Inside a 232 bar diving valve, this part turns the stem's rotation into lift and carries the soft seat. Heights are above the bar's axis.
- Body: right-hand M16 x 1 thread from 8.8 to 19.2 mm, with a 15 mm bore below it. The seat's crown is at 7 mm.
- Soft insert: 9.1 mm across and 3 mm thick, with an 8 mm face standing 0.5 mm proud. Gas must not pull it out.
- Stem: a blade 3.8 mm thick and 13.3 mm wide, from 16 to 23 mm. It turns but never rises. Keep at least 3 mm of it engaged.
- Open stop: the bonnet's lower face at 22.5 mm, a ring with a 13.5 mm bore, after 2.5 mm of lift.
- Up to 5 N m, and 2.5 kN on the seat.
- Dry breathing gas; 5,000 a year.

The crown, the 0.5 mm of proud insert, the lift and the bonnet fix the length: 22.5 − 2.5 − 7.5 = 12.5 mm. It is turned from brass CW617N and nickel-plated.

A 4 mm slot, open at the top and 7 mm deep, takes the blade. Shut, the blade is 4 mm deep in it; open, 6.5 mm, with 0.5 mm left underneath. The slot runs right across, so one pass of a cutter makes it.

Below the slot, 2.5 mm of solid brass backs the pocket for the insert. The pocket is 9 mm across, so the insert is a press fit. Its thin lip is turned straight and then rolled in by 0.5 mm over the insert's edge, which holds it against the gas.

The thread covers the upper 9 mm, and more than 7 mm of it is engaged when the valve is shut and loaded. The plain 12 mm nose below passes freely through the 15 mm bore.

The model, in CadQuery:

```python
"""Seat carrier. With rolled = 0 the lip stands straight, as it is turned.

z = 0 is the rim of the lip, 7.5 mm above the bar's axis when the valve is shut.
"""

import cadquery as cq

THREAD_LEAD = 0.7
CARRIER_THREAD = 16
CARRIER_LENGTH, CARRIER_NOSE_D, CARRIER_NOSE = 12.5, 12, 3.5
SLOT_WIDTH, SLOT_DEPTH = 4, 7
POCKET_D = 9
POCKET_DEPTH = 3
LIP_D, LIP_HEIGHT, LIP_ROLL = 10.6, 1.2, 0.5  # rolled in over the insert, so that gas cannot pull it out

rolled = LIP_ROLL

carrier = (
    cq.Workplane("XZ")
    .polyline([
        (0, POCKET_DEPTH), (POCKET_D / 2, POCKET_DEPTH), (POCKET_D / 2, LIP_ROLL), (POCKET_D / 2 - rolled, 0),
        (LIP_D / 2 - rolled, 0), (LIP_D / 2, LIP_ROLL), (LIP_D / 2, LIP_HEIGHT), (CARRIER_NOSE_D / 2, LIP_HEIGHT),
        (CARRIER_NOSE_D / 2, CARRIER_NOSE), (CARRIER_THREAD / 2, CARRIER_NOSE), (CARRIER_THREAD / 2, CARRIER_LENGTH),
        (0, CARRIER_LENGTH),
    ])
    .close()
    .revolve(360, (0, 0), (0, 1))
    .edges("%CIRCLE")
    .edges(cq.selectors.RadiusNthSelector(-1))
    .chamfer(THREAD_LEAD)
)

slot = (
    cq.Workplane("XY", origin=(0, 0, CARRIER_LENGTH - SLOT_DEPTH))
    .box(2 * CARRIER_THREAD, SLOT_WIDTH, SLOT_DEPTH, centered=(True, True, False))
)

result = carrier.cut(slot)
```
